A cabinet's divider brings up to about 330 N down on the middle of a 15 mm MDF bottom board, and this hidden piece under the board must pass that load to the plinth's front and rear rails. The rails are 18 mm thick MDF with their inner faces 332 mm apart, and the board's underside lies 42 mm above the rails' undersides, which stand 3 mm off the floor on glides. Nothing may show above the board or hang below the rails, the joints are never undone, and the yearly need is 5,000.

The piece is a short beam. A planed pine batten 36 mm wide, 42 high and 332 long fills the space exactly. Taken as a simple beam with 330 N at its middle, its stress is 27,400 Nmm / 10,580 mm³ = 2.6 MPa, which is low for pine.

Glue on end grain alone is weak, so each end has two 8 mm dowels, 16 mm apart at mid-height. Their holes are 21 mm deep here, for 20 mm of dowel; the other 10 mm goes into the rail.

Two 3.5 × 50 screws, 70 mm either side of the middle, pull the board down onto the glue. Started flush, they would reach only 8 mm into it. Their heads are sunk 3 mm, which gives 11 mm of hold and leaves 4 mm of board above the points.

The part in OpenSCAD (millimetres):

```openscad
// Bearer.

$fn = 96;

DEPTH = 356;
BOARD = 15;
PLINTH_H = 57;
PLINTH_T = 18;
PLINTH_OUT = 12;
BATTEN = 36;  // width of the bearer
BEARER_SCREW_Y = 70;  // the bearer's screws
SINK = 3;  // how deep their heads are sunk
BEARER_DOWEL_X = 8;
DOOR_DOWEL_D = 8;
DOWEL_L = 30;
DOWEL_IN = 10;
LONG_SCREW_D = 3.5;
LONG_CLEAR = 4;
SPARE = 1;  // a blind hole is this much deeper than what goes in
PLINTH_W = DEPTH + PLINTH_OUT;
UNDER_H = PLINTH_H - BOARD;
WELL_W = PLINTH_W - 2 * PLINTH_T;
EDGE_DOWEL = DOWEL_L - DOWEL_IN + SPARE;

eps = 0.01;

// Through hole going up from z = 0, with a 90 degree countersink at the bottom
module screw_hole() {
    head_r = LONG_SCREW_D + SINK;
    translate([0, 0, -eps]) {
        cylinder(d = LONG_CLEAR, h = UNDER_H + 2 * eps);
        cylinder(r1 = head_r + eps, r2 = 0, h = head_r + eps);
    }
}

module dowel_hole() {
    translate([0, 0, -eps])
        cylinder(d = DOOR_DOWEL_D, h = EDGE_DOWEL + eps);
}

module bearer() {
    difference() {
        translate([-BATTEN / 2, -WELL_W / 2, 0])
            cube([BATTEN, WELL_W, UNDER_H]);

        for (y = [-BEARER_SCREW_Y, BEARER_SCREW_Y])
            translate([0, y, 0])
                screw_hole();

        for (end = [-1, 1], x = [-BEARER_DOWEL_X, BEARER_DOWEL_X])
            translate([x, end * WELL_W / 2, UNDER_H / 2])
                rotate([end * 90, 0, 0])
                    dowel_hole();
    }
}

bearer();
```
